This lid closes the motor driver's case on an outdoor robot. The case is aluminium, 168 x 104 mm outside with 4 mm corner radii. Datum: the centre of its rim.

Four M4 screws at (±79.5, ±47.5) pass through lid and case into the hull below and hold both down. Inside the screws lies a foam seal that touches the case along a strip 2.3 mm wide near the edge. It is squeezed by 1 mm when the lid rests on the rim, and pushes back with roughly 0.05 MPa.

An equipment tray passes 30 mm above the rim, and the lid lifts out between rails 176 mm apart. Rain, mud and spray reach it. 600 a year.

Only the corners are screwed, so the lid must be stiff enough to keep the foam pressed halfway along its 159 mm side. The foam pushes with 0.05 x 2.3 = 0.115 N/mm. If a 50 mm strip of 2.28 mm aluminium sheet resists it, the middle rises about 0.3 mm. That leaves about 0.7 of the 1 mm squeeze, which a spray test has to confirm.

A flat plate is then enough, with no folds or ribs. I laser-cut it from 5052, which stands up to weather and does not set a steel edge against the aluminium case. Its outline follows the case, 168 x 104 mm with 4 mm corners, so nothing overhangs towards the rails. Four 4.5 mm holes clear the screws. The lid is powder coated.

The part in CadQuery (millimetres):

```python
"""Driver lid."""

import cadquery as cq

CLEAR = {3: 3.2, 4: 4.5, 5: 5.5, 6: 6.6, 8: 9, 12: 12.5}  # clearance holes by screw size
DRIVER = (168, 104, 34)
DRIVER_CORNER = 4
DRIVER_SCREW_GRID = (DRIVER[0] - 9, DRIVER[1] - 9)  # M4, outside the gasket, through lid and case into the hull's floor
LID_T = 2.28

result = (
    cq.Workplane("XY")
    .box(DRIVER[0], DRIVER[1], LID_T, centered=(True, True, False))
    .edges("|Z")
    .fillet(DRIVER_CORNER)
    .faces(">Z")
    .workplane(origin=(0, 0, LID_T))
    .rarray(*DRIVER_SCREW_GRID, 2, 2)
    .hole(CLEAR[4])
)
```
